- The handle of a drawer-like tray that holds test tubes. A gloved hand pulls the tray out with it and then carries part of the weight.
- Datum: middle of the tray's front face at its underside; y to the rear, z up.
- Tray's front wall: 1.5 mm sheet, 191 mm wide, top edge at z = 43. Two M4 nuts are pressed into it at x = ±40, z = 36; they stand 2 mm out at the front and take screws from behind.
- Side walls: outer faces at x = ±99, front ends at y = 5. The guides outside them begin at y = 28 when the tray is shut, reach x = ±102.3 and should not show from the front.
- Inside the tray a liner's rim stands at z = 28.5, close behind the front wall.
- The instrument's tower begins at x = 103.
- Loads: 25 N of pull; up to 39 N of lift, at most 20 mm in front of the wall.
- Solvent drips.
- 800 a year.

The pull acts on a thin sheet wall, so the grip hooks over its top edge and presses on it from behind. The screws carry the lift. PP is tough, stands solvent drips and moulds this shape in one piece.

- **Hook:** a flap 2.6 mm thick goes down behind the wall to z = 29, just above the liner's rim. Two M4 screws pass through it from inside, so their heads are out of the hand's way.
- **Pull:** a 3 mm lip curves 22 mm forward and down to z = 29. Its lower edge leaves nearly 20 mm in front of the wall for gloved fingers, over a middle part 124 mm wide. Lifting with 39 N gives at most 39 x 20 / (124 x 3² / 6) = 4.2 MPa.
- **Ends:** beside the pull the grip stands only 9 mm in front of the wall. It is 204.6 mm wide, which leaves 0.7 mm to the tower, and a cheek at each end hides most of a guide's side wall from the front.

The model, in CadQuery:

```python
"""Tray grip."""

import cadquery as cq

T = 1.5  # sheet thickness and inside bend radius
M4_CLEAR = 4.5
TRAY_W = 198
TRAY_H = 43
M4X6 = {"grip": [(x, TRAY_H - 7) for x in (-40, 40)]}


def outline(points):
    """An outline of (u, v) or (u, v, corner radius)."""
    corners = [p[:2] for p in points]
    sketch = cq.Sketch().polygon(corners + corners[:1])
    for u, v, r in (p for p in points if len(p) == 3):
        sketch = sketch.reset().vertices(cq.selectors.NearestToPointSelector((u, v, 0))).fillet(r)
    return sketch.reset()


def drafted(sketch, z0, draft):
    """A sketch drawn from z0 down to the ground, narrowing on its way."""
    body = cq.Workplane("XY").placeSketch(sketch).extrude(z0, taper=draft)
    return body.mirror("XY").translate((0, 0, z0))


GRIP_W = TRAY_W + 6.6
GRIP_SECTION = [(T + 0.13, 29), (T + 2.7, 29), (T + 2.5, TRAY_H + 3, 2), (-11, TRAY_H + 3, 14), (-22, 31), (-19.6, 29.3), (-9.5, TRAY_H, 11), (T, TRAY_H)]


def grip_shell():
    half = GRIP_W / 2
    plan = outline([(-half, 6), (-half, -9), (-76, -9, 6), (-62, -23, 8), (62, -23, 8), (76, -9, 6), (half, -9), (half, 6)])
    body = (
        cq.Workplane("YZ", origin=(-half, 0, 0))
        .placeSketch(outline(GRIP_SECTION))
        .extrude(GRIP_W)
        .intersect(drafted(plan, TRAY_H + 3, 0.6))
    )
    for s in (-1, 1):
        x = s * (half - 1.7)
        cheek = (
            cq.Workplane("XY", origin=(0, 0, 2))
            .moveTo(x, (2.3 - 2) / 2)
            .rect(2.3, 2.3 + 2)
            .workplane(offset=TRAY_H + 0.5 - 2)
            .moveTo(x, (3.2 - 7) / 2)
            .rect(3.2, 3.2 + 7)
            .loft()
        )
        body = body.union(cheek)
    return body


screw_holes = (
    cq.Workplane("XZ", origin=(0, T + 2.6 + 1, 0))
    .pushPoints(M4X6["grip"])
    .circle(M4_CLEAR / 2)
    .extrude(4)
)

result = grip_shell().cut(screw_holes)
```
